At the front of each track of a small indoor robot runs a free wheel that returns the track. Please design it; z runs outward from the inner face of its rim.

It turns on a fixed aluminium sleeve, 6 mm across, from z −2.7 to 17.3, between two fixed washers 9 mm across. The track is 18 wide, centred at z 10.4, with an inside radius of 19.75 when relaxed and guide teeth 5.4 wide and 3.3 high. It loads the wheel with 4.8 N at about 90 rpm, and the robot's weight adds about 1.1 N from below. A 43.5 mm disc lies on the outer side at z 19.5 and is held by two 2.9 x 9.5 tapping screws at radius 8. The sleeve's screw head, 5.6 across, reaches z 20.5 on the axis.

There is dust and no lubrication. Yearly need: 6,000.

With about 5 N at 90 rpm a plain bore is enough, so rim, web and bearing hub are one ABS moulding without a separate bush.

The hub is 19.6 mm long on a 20 mm sleeve, which leaves 0.2 mm at each washer. Two core pins form the bore and meet at z 10.4, under the middle of the track. There it is narrowest, 6.2 mm, and it widens by 0.6° of draft toward both ends, so the track's pull passes through the closest fit.

The seat's radius is 19.9 mm, with a groove 3.9 mm deep for the guide teeth; two slides in the mould release it. A flange 43.5 mm across guards the track's inner edge. The rim's wall is 1.8 mm under the seat and the groove's floor, and 2.1 to 2.4 mm at the groove's sides.

Two bosses with 2.2 mm pilot holes take the disc's screws, and 3 mm ribs tie them to the hub.

CAD program (CadQuery, mm):

```python
"""Idler drum."""

import math
import cadquery as cq

DRUM_W = 19.5
DRUM_R = 19.9
DRUM_WALL = 1.8
FLANGE_T = 1.3
WEB_Z, WEB_T = 6, 2
GROOVE_R, GROOVE_TOP, GROOVE_FLOOR = 16, 6.8, 5.6
BOSS_D, BOSS_R = 5.8, 8
BOSS_PILOT = 2.2
HUB_D, HUB_BORE, HUB_L, HUB_Z = 9.4, 6.2, 19.6, -2.5  # idler hub
DRAFT, PIN_DRAFT, ROOT_R = 1, 0.6, 0.5
DISC_D = 43.5
TRACK_Z = (FLANGE_T + DRUM_W) / 2  # middle of the track on a drum


def outline(corners):
    """A polygon of (x, y) or (x, y, radius) corners."""
    points = [c[:2] for c in corners]
    shape = cq.Sketch().polygon(points + points[:1])
    for x, y, *radius in corners:
        if radius:
            shape = shape.reset().vertices(cq.selectors.NearestToPointSelector((x, y, 0))).fillet(radius[0])
    return shape.reset()


def turned(corners):
    """An outline of (r, z) corners revolved about the Z axis."""
    return cq.Workplane("XZ").placeSketch(outline(corners)).revolve(360, (0, 0), (0, 1))


def drafted(r, depth, angle=DRAFT):
    return r - depth * math.tan(math.radians(angle))


def drum_outside():
    """(r, z) along the outside of a drum: flange, seat, groove for the guide teeth, seat."""
    return [(DISC_D / 2, 0), (DISC_D / 2, FLANGE_T - 0.2), (DRUM_R, FLANGE_T),
            (DRUM_R, TRACK_Z - GROOVE_TOP / 2, 0.8), (GROOVE_R, TRACK_Z - GROOVE_FLOOR / 2, ROOT_R),
            (GROOVE_R, TRACK_Z + GROOVE_FLOOR / 2, ROOT_R), (DRUM_R, TRACK_Z + GROOVE_TOP / 2, 0.8),
            (DRUM_R, DRUM_W - 0.5), (DRUM_R - 0.5, DRUM_W)]


def drum_section(bore):
    """Rim on a web, hollow on both sides."""
    rim, well = DRUM_R - DRUM_WALL, GROOVE_R - DRUM_WALL
    inner, outer = TRACK_Z - GROOVE_TOP / 2 - DRUM_WALL, TRACK_Z + GROOVE_TOP / 2 + DRUM_WALL
    web = WEB_Z + WEB_T
    return drum_outside() + [
        (rim, DRUM_W), (drafted(rim, DRUM_W - outer), outer, 0.8), (well, outer, 1.2), (drafted(well, outer - web), web, 0.8),
        (bore / 2, web), (bore / 2, WEB_Z), (well - 0.1, WEB_Z), (well + 0.2, inner), (drafted(rim, inner), inner, 0.8), (rim, 0)]


def screw_boss():
    high = DRUM_W - WEB_Z - WEB_T
    r = BOSS_D / 2
    return turned([(0, -0.5), (r + 0.6, -0.5), (r + 0.6, 0), (r, 0, ROOT_R), (drafted(r, high), high), (0, high)])


def cored_hole(d, floor, mouth):
    """What a core pin leaves: d at its floor, wider by the draft toward its chamfered mouth."""
    neck = mouth - math.copysign(0.3, mouth - floor)
    r = drafted(d / 2, -abs(neck - floor), PIN_DRAFT)
    return turned([(0, floor), (d / 2, floor), (r, neck), (r + 0.3, mouth), (0, mouth)])


web, top = WEB_Z + WEB_T, HUB_Z + HUB_L
hub = turned([(0, HUB_Z), (drafted(HUB_D / 2, WEB_Z - HUB_Z), HUB_Z), (HUB_D / 2, WEB_Z, ROOT_R), (HUB_D / 2 + 1, WEB_Z),
              (HUB_D / 2 + 1, web), (HUB_D / 2, web, ROOT_R), (drafted(HUB_D / 2, top - web), top), (0, top)])
drum = turned(drum_section(HUB_BORE)).union(hub)
for x in (BOSS_R, -BOSS_R):
    drum = drum.union(screw_boss().translate((x, 0, web)))
# ribs tie the bosses to the hub
ribs = (
    cq.Workplane("XY", origin=(0, 0, web))
    .rarray((HUB_D + 2 * BOSS_R - BOSS_D) / 2, 1, 2, 1)
    .rect(3, 3)
    .extrude(top - web - 1, taper=DRAFT)
)
drum = drum.union(ribs)
for x in (BOSS_R, -BOSS_R):
    drum = drum.cut(cored_hole(BOSS_PILOT, web + 1, DRUM_W).translate((x, 0, 0)))
# the bore is narrowest under the middle of the track
for mouth in (HUB_Z, top):
    drum = drum.cut(cored_hole(HUB_BORE, TRACK_Z, mouth))

result = drum
```
